Ten times a year we need the block that joins a lift's screw, guide and pressing head. The datum is the screw's axis at its shoulder, x right, y back, z up. An M4 stud, 6 mm long, enters from below. The guide's runner lies against y = 5, with M3 threads 3 mm deep at x ±7.5, z 16.5 and 26.5. A head plate rests at z = 30.5, with M2.5 screws at (±14,1) and a 3 mm dowel at (0,0) that must place it exactly. A wire clamp seats on x = 18, with M2 screws at y −2.5, z 24 and 19.5. Two sprung arms stand beside it, inner faces at x ±13.5, and rise to z = 15; another plate passes at y = −6. The head pushes up with at most 120 N, at worst at its front edge, y = −44.

The block ties four neighbours together at right angles, so it is milled from 6061, lying flat, with the end and side holes made in a jig. It measures 36 × 10 × 30.5 mm.

Below z = 16.5 it narrows to 23 mm, which gives each sprung arm 2 mm at the side and 1.5 mm above. It can't be much slimmer: the lower counterbores for the runner's screws leave 1.7 mm of wall at the waist's rounded corners, and 1 mm less on each side would leave 0.8 mm.

Those counterbores are 4.5 mm deep, which sinks the heads clear of the plate that passes in front. The 5.5 mm left under them lets an 8 mm screw enter the runner by 2.5 mm.

The off-centre push decides the top threads. The head plate levers about the block's rear edge, so the two M2.5 screws share 120 × 49/4 = 1,470 N. I cut their threads 6.5 mm deep. A reamed hole, 5.5 mm deep, grips the dowel, and the M4 thread is 8 mm deep for the 6 mm stud.

The model, in CadQuery:

```python
"""Carriage block."""

import cadquery as cq

PITCH = {2: 0.4, 2.5: 0.45, 3: 0.5, 4: 0.7, 6: 0.5}  # M6 has the fine pitch
CLEAR = {2: 2.2, 2.5: 2.7, 3: 3.2}
COUNTERBORE = {2: 4.4, 2.5: 5, 3: 6}
DOWEL_D, DOWEL_L = 3, 8
LEAD_IN = 0.4
PRESS = -0.02
PLATE = 3
SCREW_STUD = 6
LIFT_Y = 25
RUNNER_HOLES = [(x, z) for x in (-7.5, 7.5) for z in (-5, 5)]
RUNNER_Z = 75
WIRE_CLAMP_Y = 22.5
WIRE_CLAMP_SCREWS = (-6.5, -11)
OVERTRAVEL = 3.5
CHAMBER_Z = 40
CHAMBER = (24, 34, 12)
REBATE = 2
HOLDER_Z = CHAMBER_Z + CHAMBER[2] - REBATE
HOLDER_H = 15
SPRING_L = 16
SPRING_Z = HOLDER_Z + HOLDER_H + PLATE
TOP_Z = SPRING_Z + SPRING_L
FEELER_ROOM = (11.5, 16.5)
CARRIAGE_Z = HOLDER_Z + OVERTRAVEL
CARRIAGE, CARRIAGE_SCREWS, CARRIAGE_SEAT = (36, 10, TOP_Z - CARRIAGE_Z), [(-14, 26), (14, 26)], 5.5


def tap(places, size, depth):
    """A blind thread, drilled two pitches deeper."""
    return places.cboreHole(size - PITCH[size], size, depth, depth + 2 * PITCH[size])


def ream(places, d, depth):
    return places.cskHole(d, d + 2 * LEAD_IN, 90, depth)


WIRE_CLAMP_TAPS = [(WIRE_CLAMP_Y - LIFT_Y, CARRIAGE[2] + z) for z in WIRE_CLAMP_SCREWS]
CARRIAGE_TAPS, DOWEL_OUT = [(x, y - LIFT_Y) for x, y in CARRIAGE_SCREWS], PLATE - 0.5

width, thick, height = CARRIAGE
room_x, room_z = FEELER_ROOM

front = cq.Workplane("XZ", origin=(0, -thick / 2, 0))
top = cq.Workplane("XY", origin=(0, 0, height))
right = cq.Workplane("YZ", origin=(width / 2, 0, 0))
bottom = cq.Workplane("YX")

block = (
    cq.Workplane("XZ")
    .polyline([
        (-room_x, 0),
        (room_x, 0),
        (room_x, room_z),
        (width / 2, room_z),
        (width / 2, height),
        (-width / 2, height),
        (-width / 2, room_z),
        (-room_x, room_z),
    ])
    .close()
    .extrude(thick / 2, both=True)
    .edges("|Y")
    .edges(cq.selectors.BoxSelector((-room_x - 1, -thick, room_z - 1), (room_x + 1, thick, room_z + 1)))
    .fillet(3.2)
)
block = (
    block.copyWorkplane(front)
    .pushPoints([(x, RUNNER_Z - CARRIAGE_Z + z) for x, z in RUNNER_HOLES])
    .cboreHole(CLEAR[3], COUNTERBORE[3], thick - CARRIAGE_SEAT)
)
block = tap(block.copyWorkplane(top).pushPoints(CARRIAGE_TAPS), 2.5, 6.5)
block = ream(block.copyWorkplane(top).pushPoints([(0, 0)]), DOWEL_D + PRESS, DOWEL_L - DOWEL_OUT)  # for the dowel that places the head plate
block = tap(block.copyWorkplane(right).pushPoints(WIRE_CLAMP_TAPS), 2, 4.5)
block = tap(block.copyWorkplane(bottom).pushPoints([(0, 0)]), 4, SCREW_STUD + 2)

result = block
```
